The seat pad of a weight bench bolts down on this part. Datum is its centre, on the upper face, which must be flat.

The pad has four M8 threads, 60 mm in front of and behind the datum and 47 mm to each side. Two upright steel plates, 4 mm thick and with inner faces 120.8 mm apart, carry the part from below. Each has a tab on top, 60 mm long and 3 high, centred on the datum lengthwise.

At the lowest setting the seat rests on a 40 mm square rubber stop, 15 mm in front of the datum and on the centre line. A heavy sitter on the seat's nose can put 2,450 N on it. At most 4 mm of height is free between the stop and the upper face.

Between the two uprights the part is a short bridge, pushed up in the middle by the stop. Over a span of 125 mm, 2,450 N gives 77 Nm. On a section 150 wide and 4 thick that is about 190 MPa, so I use S355. The 4 mm also fit the height that is free over the stop.

The plate is a 150 mm square with corners rounded at 8 mm. That leaves about 10 mm of steel outside each slot.

The two slots are 60.3 x 4.3 mm and take the tabs with 0.3 mm of play. They hold the uprights square and at the right distance for welding. The tabs are 3 mm high in 4 mm plate, so nothing stands up under the pad.

Four 9 mm holes pass the M8 bolts. One laser cut makes it all; it is then welded and powder-coated.

CAD program (OpenSCAD, mm):

```openscad
// Seat plate. The datum, the centre of its upper face, is at (-260, 0, 2); x runs to the rear, z up.

$fn = 96;

THIN = 4;
SLIP = 0.3;  // play of a tube or tab in a cut hole
M8_HOLE = 9;
ROOM = 0.4;  // inside each upright, for paint and scatter; the bolts through the uprights draw it shut
PIVOT_L = 118;
SHIM = 1;
CARRIER_Z = PIVOT_L / 2 + SHIM + ROOM;
SEAT_PLATE = [150, 150, 8];
SEAT_PLATE_X = -260;
SEAT_HOLES = [120, 94];
TAB = [60, 3];

length = SEAT_PLATE[0];
width = SEAT_PLATE[1];
corner = SEAT_PLATE[2];

module outline() {
    offset(r = corner)
        square([length - 2 * corner, width - 2 * corner], center = true);
}

module tab_slots() {
    for (side = [-1, 1])
        translate([0, side * (CARRIER_Z + THIN / 2)])
            square([TAB[0] + SLIP, THIN + SLIP], center = true);
}

module seat_holes() {
    for (x = [-1, 1], y = [-1, 1])
        translate([x * SEAT_HOLES[0] / 2, y * SEAT_HOLES[1] / 2])
            circle(d = M8_HOLE);
}

translate([SEAT_PLATE_X, 0, 0])
    linear_extrude(height = THIN, center = true)
        difference() {
            outline();
            tab_slots();
            seat_holes();
        }
```
